If control fails, a welding robot's shoulder must run against solid abutments: two on the turret and one on the arm, all of one design, 1,200 a year. Each stands in a 32 mm H7 bore, 48 mm deep, in an aluminium casting, with an M8 thread going on 14.5 mm below the bore's floor; the two casting faces pass each other 33 mm apart. The arm's abutment also carries a polyurethane sleeve of 31 mm free bore from 5 to 29 mm above its face, and the blow of up to 25 kN lands about 17 mm above the face.

A blow of 25 kN at 17 mm bends the abutment with 425 N m where it leaves the casting. A plain 32 mm post with a 9 mm hole has a section modulus of about 3,200 mm³ there, so it sees 133 MPa, which 42CrMo4 bears easily.

The post is a parallel turned bar, 31.97 mm in diameter and 78 mm long. It fills the 48 mm bore and stands out 30, which leaves 3 mm to the passing casting. With no collar, the same piece fits all three places, and the sleeve grips it by about 1 mm.

The bore takes the whole blow, so the M8 screw only keeps the post in. Its head sits in a 14 mm counterbore, 20 mm deep. A 70 mm screw then reaches 12 mm into the thread, and its head stays well below the post's end.

The model, in FreeCAD:

```python
"""J2 stop: the shoulder's abutment. z = 0 is its foot, on the bore's floor; the casting's face is at z = 48."""

import FreeCAD as App
import Part
from FreeCAD import Vector

LEAD_IN = 0.5
SLIP = 0.03  # least play of the post in its bore

STOP_HEIGHT = 30
J2_SOCKET = (32, 48)
J2_POST_LENGTH = J2_SOCKET[1] + STOP_HEIGHT

BORE_LEAD_IN = 0.3
post = (J2_SOCKET[0] - SLIP) / 2
bore, counterbore = 9 / 2, 14 / 2
step = 58


def spun(profile):
    """A solid of revolution through points (radius, z)."""
    points = [Vector(r, 0, z) for r, z in profile]
    face = Part.Face(Part.makePolygon(points + points[:1]))
    return face.revolve(Vector(0, 0, 0), Vector(0, 0, 1), 360)


result = spun([
    (post - LEAD_IN, 0),
    (post, LEAD_IN),
    (post, J2_POST_LENGTH - LEAD_IN),
    (post - LEAD_IN, J2_POST_LENGTH),
    (counterbore + BORE_LEAD_IN, J2_POST_LENGTH),
    (counterbore, J2_POST_LENGTH - BORE_LEAD_IN),
    (counterbore, step),
    (bore, step),  # the steps inside a small bore stay sharp
    (bore, BORE_LEAD_IN),
    (bore + BORE_LEAD_IN, 0),
])
Part.show(result)
```
